- One sheet of the moving half of an AC magnet. The finished stack is 22 mm thick, and 50,000 stacks are needed a year.
- Datum: middle of the stack's back; distances run toward the poles.
- Fixed core: centre pole 20 mm wide, outer poles from 26 to 37 mm either side of the middle. The centre pole is 0.2 mm lower than the outer ones, so that residual magnetism can't hold the armature. The core gives up to 1.2 mm on its pad at each blow, while the coil stands still.
- The coil stands 8 mm above the core's poles. Its bore is 22.2 mm long and its flange ends 24.9 mm from the middle. The armature mustn't touch it when closed.
- Flux: 0.53 mWb peak at 60 Hz through the centre leg, half of it through each outer leg. Iron loss heats the coil, which has little margin.
- Drive: a leaf 10 mm wide and 0.76 mm thick crosses the stack at the middle, its upper face 4 mm from the back. Its bent ends, 1.3 mm high, must pass through.
- A soft buffer, 13 mm square, presses on the back.
- Rivets of 3 mm hold the stack. It strikes the core at every closing.

Alternating flux calls for thin sheet, and the coil's small heat margin calls for a low-loss grade. I use 0.5 mm electrical steel M400-50A, 44 sheets to a stack. That is 2.2 million a year, so a compound die stamps each in one stroke.

The shape is an E, 74 mm long, with legs of 11, 20 and 11 mm to match the core. The legs are 9.5 mm long, so the yoke stops 1.5 mm above the coil. At the blow the core gives up to 1.2 mm, which still leaves 0.3 mm. All three end level, as the core's centre pole already leaves the 0.2 mm gap, and the poles are ground together in the riveted stack.

The yoke is 10 mm deep. Half the flux over 10 x 22 mm is 1.2 T, the same as in the centre leg. Beside a 3.1 mm rivet hole it rises to about 1.7 T if the rivet carries none, which I accept over a short length.

The leaf's slot is 10.3 x 2 mm and lies over the centre leg, where the flux divides. Four rivet holes, at 17 and 31 mm either side, keep clear of it.

The model, in CadQuery:

```python
"""Armature lamination."""

import cadquery as cq

GAP, OVERTRAVEL = 4, 2
STROKE = GAP + OVERTRAVEL
RIVET_HOLE = 3.1
LAMINATION_T = 0.5
CENTRE_LEG, COIL_WINDOW, OUTER_LEG, YOKE = 20, 16, 11, 10
MAGNET_L = CENTRE_LEG + 2 * (COIL_WINDOW + OUTER_LEG)
CORE_Z = 10
CORE_H = 23.5
ARMATURE_H = 19.5
STACK_RIVETS = (-31, -17, 17, 31)
ARMATURE_TOP = CORE_Z + CORE_H + STROKE + ARMATURE_H
LEAF_W = 10
LEAF_PLAY = 0.15
LEAF_SLOT_H = 2
LEAF_TOP = ARMATURE_TOP - 4


def on_centre_pole(edge):
    """Whether an upright edge is a corner of the centre leg's pole face."""
    centre = edge.Center()
    return abs(centre.x) < CENTRE_LEG / 2 + 1 and centre.y > ARMATURE_H - 1


# An E with its back on y = 0
window_x = (CENTRE_LEG + COIL_WINDOW) / 2
window_y = (YOKE + ARMATURE_H) / 2
lamination = (
    cq.Workplane("XY")
    .rect(MAGNET_L, ARMATURE_H, centered=(True, False))
    .extrude(LAMINATION_T)
    .pushPoints([(-window_x, window_y), (window_x, window_y)])
    .rect(COIL_WINDOW, ARMATURE_H - YOKE)
    .cutBlind(LAMINATION_T)
)
lamination = (
    lamination.edges("|Z and (not <Y)")
    .filter(lambda edge: not on_centre_pole(edge))
    .fillet(0.3)
)
lamination = lamination.edges("|Z").filter(on_centre_pole).fillet(0.5)
lamination = lamination.edges("|Z and <Y").fillet(2)

leaf_slot = (
    cq.Workplane("XY")
    .center(0, ARMATURE_TOP - LEAF_TOP + LEAF_SLOT_H / 2)
    .rect(LEAF_W + 2 * LEAF_PLAY, LEAF_SLOT_H)
    .extrude(LAMINATION_T)
    .edges("|Z")
    .fillet(LEAF_PLAY)
)
rivet_holes = (
    cq.Workplane("XY")
    .pushPoints([(x, YOKE / 2) for x in STACK_RIVETS])
    .circle(RIVET_HOLE / 2)
    .extrude(LAMINATION_T)
)

result = lamination.cut(leaf_slot).cut(rivet_holes)
```
